- Holds the foot of a springy 6 mm wire rod that carries a hose on a robot.
- Datum: the front face of a 4 mm steel post with a 10.5 mm hole. An M10 nut, 8.4 mm high, goes on behind.
- The rod needs 16 mm of support. It has a ground flat, centred 8 mm from its foot, for an M5 × 6 set screw.
- The hose pulls with 10 N, 350 mm in front of the post and across the rod. Jerks reach three times that, all day.
- The rod must be replaceable without taking the socket off.
- Welding shop, dry.
- One per robot, so 800 a year.

A thread cut on the rod itself would put a notch where it bends most, so the socket carries the thread and the rod stays smooth.

It is turned from 42CrMo4 and blackened. The body is 16 mm across and 20 mm high, with a 6.1 mm hole 16 mm deep, which leaves a 4 mm floor. The M5 cross thread sits 12 mm above the post, 8 mm from the rod's foot, and has nearly 5 mm of wall to hold in.

The M10 tail is 14 mm long: 4 mm of post, 8.4 mm of nut and 1.6 mm to spare. A 7.8 mm undercut, 3 mm wide, lets the shoulder seat flat on the post.

A jerk gives 30 N × 350 mm = 10.5 N·m. Even if the undercut took it all, the stress would be 10,500/46.6 = 225 MPa; with the nut tight, the shoulder takes most of it.

A plain round body gives a spanner no hold, and can turn with the nut before the nut is tight. So the socket has two milled flats, 13 mm across and 8 mm long from the mouth, one on each side of the M5 thread. They leave over 3 mm of wall beside the rod.

The part in CadQuery (millimetres):

```python
"""Rod socket."""

import cadquery as cq

PITCH = {3: 0.5, 4: 0.7, 5: 0.8, 6: 1, 8: 1.25, 10: 1.5, 12: 1.75}


def tap_drill(d, depth):
    """Diameter and full depth of the hole under a thread."""
    return round(d - PITCH[d] + 0.01, 1), depth + 3 * PITCH[d]


ROD_D = 6
ROD_SOCKET_HIGH, ROD_SUNK = 20, 16
ROD_SET_SCREW = (0, 8, 12)
SET_SCREW_D, SET_SCREW_DEPTH = 5, 6
ROD_SOCKET_FLATS, FLAT_LONG = 13, 8  # for the spanner that holds the socket: across the flats, and down from the mouth

socket = (
    cq.Workplane("XZ")
    .polyline([
        (0, -14), (4, -14), (5, -13), (5, -3), (3.9, -3), (3.9, 0),
        (8, 0), (8, ROD_SOCKET_HIGH - 2), (6, ROD_SOCKET_HIGH), (0, ROD_SOCKET_HIGH),
    ])
    .close()
    .revolve(360, (0, 0, 0), (0, 1, 0))
)

rod_hole = (
    cq.Workplane("XY", origin=(0, 0, ROD_SOCKET_HIGH - ROD_SUNK))
    .circle((ROD_D + 0.1) / 2)
    .extrude(ROD_SUNK)
)

core, deep = tap_drill(SET_SCREW_D, SET_SCREW_DEPTH)
set_screw_hole = (
    cq.Workplane("XZ", origin=ROD_SET_SCREW)
    .circle(SET_SCREW_D / 2)
    .extrude(SET_SCREW_DEPTH)
    .union(cq.Workplane("XZ", origin=ROD_SET_SCREW).circle(core / 2).extrude(deep))
)

# one flat on each side of the set screw
flat_wide = 10 - ROD_SOCKET_FLATS / 2
flat_x = (10 + ROD_SOCKET_FLATS / 2) / 2
flats = (
    cq.Workplane("XY", origin=(0, 0, ROD_SOCKET_HIGH - FLAT_LONG))
    .pushPoints([(flat_x, 0), (-flat_x, 0)])
    .rect(flat_wide, 20)
    .extrude(FLAT_LONG + 1)
)

result = socket.cut(rod_hole).cut(set_screw_hole).cut(flats)
```
